To set the focus of a handheld laser welding head, the welder slides its nozzle tube up to 10 mm either way and locks it by hand. We need the piece that grips the tube.

The tube is stainless, 10.97 mm in diameter, and must slide freely once released. The datum is the mouth of the aluminium block round it: a cone 15 mm wide at the mouth, narrowing at 20° per side over 5 mm.

A screwed sleeve pushes from the front. Its inner end wall is flat, has an 11.2 mm hole, and lies about 3 mm ahead of the mouth when tight. The sleeve is 17 mm wide inside. Its thread is M18, and a hand puts 2 N m on it.

The lock must hold 30 N along the tube, must not scar it, and conducts a 24 V sensing signal. It works dry, among dust. One per head, 1,500 heads a year.

A slit ring in a cone grips the tube all round, where a set screw would dent it. I turn it from brass C360 and saw one slit. Brass is softer than the stainless tube, springs back when released and carries the sensing signal.

The sleeve's 2 N m gives 2/(0.2 × 0.018) = 560 N of thrust. The 20° cone, with friction of 0.15, turns that into about 1,000 N inward, which holds 0.15 × 1,000 = 150 N. Closing the ring takes a part of it, and 30 N is needed. The push on the nozzle also drives the collet deeper. At 20° the cone is too steep to jam at that friction, so it lets go.

The collet is 7 mm long: 4 mm of taper inside the mouth, and a 3 mm land outside for the sleeve to push on. Its bore is 11.03 mm, 0.06 mm wider than the tube. A bore equal to the tube's 10.97 mm would have hardly to close before it grips, but it would leave no clearance: released, the collet could still drag on the tube, which must slide freely. Closing those 0.06 mm takes about 140 N of the 1,000 N inward, and the rest still holds about 130 N. The slit is 1 mm wide.

The model, in OpenSCAD:

```openscad
// Collet. x = 0 is its front end, which the sleeve pushes on; x runs into the block, whose mouth is at x = COLLET_OUT.

$fn = 96;

BARREL_X = -60.5;
SLIT = 1;
INSULATOR_T = 1.5;
PLATE_T = 5;
NOSE_L = 25;
PLATE_X = BARREL_X - INSULATOR_T - PLATE_T;
NOSE_X = PLATE_X - NOSE_L;
SLEEVE_X = -99.3;
SLEEVE_WALL = 4.3;
TUBE_D = 11;
CONE_D = 15;
CONE_ANGLE = 20;
COLLET_L = 7;
eps = 0.01;

function cone_d(x) = CONE_D - 2 * x * tan(CONE_ANGLE);

COLLET_X = SLEEVE_X + SLEEVE_WALL;
COLLET_OUT = NOSE_X - COLLET_X;

// Revolves (x, diameter) points about the x axis.
module spin(points) {
    rotate([0, 90, 0])
        rotate_extrude()
            polygon([for (p = points) [p[1] / 2, p[0]]]);
}

module collet() {
    difference() {
        spin([
            [0, CONE_D - 0.6],
            [0.3, CONE_D],
            [COLLET_OUT, CONE_D],
            [COLLET_L, cone_d(COLLET_L - COLLET_OUT)],
            [COLLET_L, TUBE_D + 0.03],  // released, the bore clears the 10.97 tube by 0.06
            [0, TUBE_D + 0.03]
        ]);
        translate([-eps, -SLIT / 2, 0])
            cube([COLLET_L + 2 * eps, SLIT, CONE_D]);
    }
}

collet();
```
